Between a robot's fan tower and the cowl above it there is an 11 mm gap, from z = 90 to z = 101, and your ring fills it. It lets out about 6 l/s of air and shows as a coloured band. The tower gives a spigot 70.2 mm across and 1.5 mm high, and a key at +x, 3 mm wide and 1.2 mm high, reaching out to 37.2 mm radius. The cowl's rim, 32 to 34 mm radius, sits on top and is screwed down to posts inside the ring.

When someone leans on the handle, ribs in the cowl press on the ring between about 10 and 50 degrees either side of +x, with some 310 N on one side at worst. The handle hides the ring there. Air is warm and may be damp. We build 50,000 robots a year, one ring each.

A slotted ring usually needs slides in its mould. I avoid them by stepping the bands: the lower one is 35.35 to 37.6 mm in radius, the upper one 32.4 to 34.8 mm. They do not overlap in plan, so the two mould halves meet on a cone through the openings and pull straight apart. ABS moulded in its colour needs no paint.

Eighteen fins join the bands, 1.6 mm thick where the halves meet and thinner away from it for draft. Two bays on each side of +x are walled, since the handle hides them and its load comes down there. A wall about 24 mm long and 2.6 mm thick, measured level, takes 310 N at roughly 5 MPa if the load spreads evenly; its lean adds some bending. The other 14 bays leave about 600 mm², so 6 l/s leaves at 10 m/s.

The bore has 0.25 mm play all round the spigot, and a 3.4 mm keyway fits the key.

CAD program (build123d, mm):

```python
"""Exhaust ring."""

from build123d import *

TOWER_Z = 90
COWL_Z = 101
RING_LOW, RING_HIGH = (35.3, 37.6, 93.5), (32.4, 34.8, 97.5)  # the exhaust ring's bands: radii and the height of the gap's edge
RING_FINS, RING_FIN_T = 18, 1.6
RING_WALL_ARC, RING_WALL_PROUD = 2 * 360 / RING_FINS, 0.15  # a wall over two openings under each arm of the handle, and how far it stands out of the fins


def drafted(outline, root, tip, draft=1.0):
    """A prism on a flat outline, full size at height root and narrowing toward height tip."""
    face = outline.face().moved(Pos(0, 0, root))
    if face.normal_at().Z * (tip - root) < 0:
        face = -face
    return Solid.extrude_taper(face, (0, 0, tip - root), draft) if draft else Solid.extrude(face, (0, 0, tip - root))


def oblong(x0, x1, y0, y1, radius=0.0):
    """A rectangle between its bounds, with round corners."""
    with BuildSketch() as outline:
        with Locations(((x0 + x1) / 2, (y0 + y1) / 2)):
            RectangleRounded(x1 - x0, y1 - y0, radius) if radius else Rectangle(x1 - x0, y1 - y0)
    return outline.face()


def turned(points):
    """A solid of revolution about z, from the corners (radius, height) of its section."""
    return Solid.revolve(Face(Wire.make_polygon([(r, 0, z) for r, z in points])), 360, Axis.Z)


def with_mirror(points):
    return points + [(-r, z) for r, z in reversed(points)]


def fin_section(grow=0.0):
    """The corners (radius, height) of what joins the exhaust ring's bands."""
    (low_in, low_out, low_top), (high_in, high_out, high_bottom) = RING_LOW, RING_HIGH
    foot_in, foot_out, head_in, head_out = low_in - 0.4 - grow, low_out - 0.8 + grow, high_in + 0.3 - grow, high_out - 0.2 + grow
    return [(foot_in, low_top - 1), (foot_out, low_top - 1), (foot_out, low_top), (head_out, high_bottom + 0.8), (head_in, high_bottom + 0.8), (head_in, high_bottom)]


def ring_wall():
    """It runs from fin to fin, and carries the cowl's ribs down to the tower when the handle is pressed."""
    with BuildPart() as wall:
        with BuildSketch(Plane.XZ):
            Polygon(*fin_section(RING_WALL_PROUD), align=None)
        revolve(revolution_arc=RING_WALL_ARC)
    return wall.part


def ring_fin():
    """A vane between the exhaust ring's bands, thickest on the slanted line where the mould's halves meet."""
    (low_in, _, low_top), (_, high_out, high_bottom) = RING_LOW, RING_HIGH
    parting = Plane((low_in, 0, low_top), x_dir=(0, 1, 0), z_dir=(high_out - low_in, 0, high_bottom - low_top))
    with BuildPart() as fin:
        with BuildSketch(Plane.XZ):
            Polygon(*fin_section(), align=None)
        extrude(amount=RING_FIN_T, both=True)
        with BuildSketch(parting):
            Polygon(*with_mirror([(RING_FIN_T / 2 - 0.4, -3), (RING_FIN_T / 2, -0.1), (RING_FIN_T / 2, 0.1), (RING_FIN_T / 2 - 0.4, 3)]), align=None)
        extrude(amount=8, both=True, mode=Mode.INTERSECT)
    return fin.part


(low_in, low_out, low_top), (high_in, high_out, high_bottom) = RING_LOW, RING_HIGH
fin, wall, first_fin = ring_fin(), ring_wall(), 180 / RING_FINS
with BuildPart() as ring:
    add(turned([(low_in + 0.05, TOWER_Z), (low_out, TOWER_Z), (low_out - 0.1, low_top - 0.5), (low_out - 0.6, low_top), (low_in, low_top)]))
    add(turned([(high_in, high_bottom), (high_out, high_bottom), (high_out - 0.1, COWL_Z - 0.5), (high_out - 0.6, COWL_Z), (high_in + 0.1, COWL_Z)]))
    with PolarLocations(0, RING_FINS, first_fin):
        add(fin)
    with Locations(Rot(0, 0, first_fin), Rot(0, 0, -first_fin - RING_WALL_ARC)):
        add(wall)
    add(drafted(oblong(low_in - 1, low_out + 1, -1.7, 1.7), TOWER_Z, TOWER_Z + 1.4, 0), mode=Mode.SUBTRACT)  # keyway

result = ring.part
```
